The user sets a fan's speed with this, often reaching over the top without looking. Datum: the round seat on the housing, 21 mm in radius.

- Switch spindle: plastic, 6 mm across with a flat that leaves 4.5 mm. The flat begins 6 mm above the seat, and the tip is at 14.5 mm.
- The switch's nut, 16 mm across flats and 5 mm high, lies on the seat round the switch's threaded bush, which is 10 mm across and ends 5.5 mm above the seat.
- Four positions 90° apart (off and three speeds), turning all the way round. Marks on the seat start 18.5 mm from the axis and must stay visible. The spindle's flat faces the chosen mark.
- It must not rub on the seat.
- Push on once, with no screw or glue, and no wobble.
- Indoor use, handled daily; 100,000 a year.

The marks set the diameter: at 37 mm the knob ends where they begin. It is 16 mm high and runs 0.8 mm above the seat. Two round scoops in the sides leave a bar about 10 mm thick at the top, which fingers can find and turn without looking. A raised pointer stands on the same side as the spindle's flat, so it shows the chosen mark.

The knob is a shell with 2 mm walls, so the switch's nut fits inside. A central boss holds the D-shaped bore. The bore is 6.1 mm, which the spindle enters easily, and five small ribs in it each bite into the spindle, by 0.1 mm at their lower ends and, through their draft, 0.16 mm at the spindle's tip. They take up the tolerance and hold the knob on, while the flat carries the torque.

ABS suits a handled part: it is stiff and moulds with a good surface. The mould parts at the lower edge, and its core forms the bore and ribs.

The model, in FreeCAD:

```python
"""Knob. Z = 0 is its lower edge, 0.8 mm above the seat."""

from math import radians, tan

import FreeCAD as App
import Part
from FreeCAD import Vector

DRAFT = 0.6
KNOB_R, KNOB_H, KNOB_GAP, SCOOP_R, SCOOP_AT = 18.5, 16, 0.8, 15, (19, 21)
SWITCH_NUT_H = 5
SPINDLE_TIP = 14.5
SPINDLE_D = 6
SPINDLE_FLAT = 4.5
KNURL_R, KNURL_BITE, KNURL_L = 0.5, 0.1, 6  # ribs in the knob's bore

ORIGIN, X_AXIS, Y_AXIS, Z_AXIS = Vector(0, 0, 0), Vector(1, 0, 0), Vector(0, 1, 0), Vector(0, 0, 1)


def slope(height, angle=DRAFT):
    return height * tan(radians(angle))


def post(r, z0, z1):
    """A round post of radius r at its lower tip z1, thicker toward its root z0."""
    return Part.makeCone(r, r + slope(z0 - z1), z0 - z1, Vector(0, 0, z1))


def rib(length, width, z0, z1):
    """A straight rib along X, of that size at its tip z1, thicker toward its root z0."""
    grow = slope(z1 - z0)
    x, y = length / 2, width / 2
    # A wedge narrows along Y, so it is stood up afterwards
    wedge = Part.makeWedge(
        -x - grow, z0, -y - grow, -y, -x,
        x + grow, z1, y + grow, y, x,
    )
    return wedge.rotated(ORIGIN, X_AXIS, 90)


def knob_body(wall):
    r, h = KNOB_R - wall, KNOB_H - wall
    start = Vector(0, 0, -wall)
    rim = Vector(r, 0, -wall)
    side_top = Vector(r - 0.4, 0, 6)
    shoulder = Vector(r - 8, 0, h - 0.7)
    crown = Vector(2, 0, h)
    top = Vector(0, 0, h)
    profile = Part.Wire([
        Part.LineSegment(start, rim).toShape(),
        Part.LineSegment(rim, side_top).toShape(),
        Part.Arc(side_top, Vector(r - 2.6, 0, h - 4.2), shoulder).toShape(),
        Part.Arc(shoulder, Vector((r - 6) / 2, 0, h - 0.2), crown).toShape(),
        Part.LineSegment(crown, top).toShape(),
        Part.LineSegment(top, start).toShape(),
    ])
    body = Part.Face(profile).revolve(ORIGIN, Z_AXIS, 360)
    for side in (-1, 1):
        centre = Vector(side * SCOOP_AT[0], 0, SCOOP_AT[1])
        body = body.cut(Part.makeSphere(SCOOP_R + wall, centre, Y_AXIS))
    return body


def spindle_end(d, z0, z1, draft):
    """The flatted end of the switch spindle, d across at its tip z1."""
    r = d / 2 + slope(z1 - z0, draft)
    flat = SPINDLE_FLAT - SPINDLE_D + r
    # The seam of the cone goes to +Y, where the flat removes it
    cone = Part.makeCone(r, d / 2, z1 - z0, Vector(0, 0, z0)).rotated(ORIGIN, Z_AXIS, 90)
    beyond_flat = Part.Face(Part.makePolygon([
        Vector(-d, flat, z0),
        Vector(-d, d, z0),
        Vector(-d, d, z1),
        Vector(-d, flat - slope(z1 - z0, draft), z1),
        Vector(-d, flat, z0),
    ])).extrude(Vector(2 * d, 0, 0))
    return cone.cut(beyond_flat)


floor, stand_off = SPINDLE_TIP - KNOB_GAP, KNURL_R - KNURL_BITE
pointer = rib(1.4, 4, KNOB_H - 5, KNOB_H - 1.2).translated(Vector(0, KNOB_R - 6, 0))
knob = knob_body(0).fuse(pointer)
knob = knob.cut(knob_body(2).cut(post(4.6, KNOB_H, SWITCH_NUT_H + 1)))
# Bore for the 6 mm D spindle: its flat drives, and five crush ribs grip
knob = knob.cut(spindle_end(SPINDLE_D + 0.1, SWITCH_NUT_H, floor, DRAFT))

# Distance from the axis and angle of each rib
knurls = [(SPINDLE_D / 2 + stand_off, -angle) for angle in range(0, 181, 60)]
knurls.append((SPINDLE_FLAT - SPINDLE_D / 2 + stand_off, 90))
for distance, angle in knurls:
    knurl = post(KNURL_R, floor, floor - KNURL_L).translated(Vector(distance, 0, 0))
    knob = knob.fuse(knurl.rotated(ORIGIN, Z_AXIS, angle))

result = knob
Part.show(result)
```
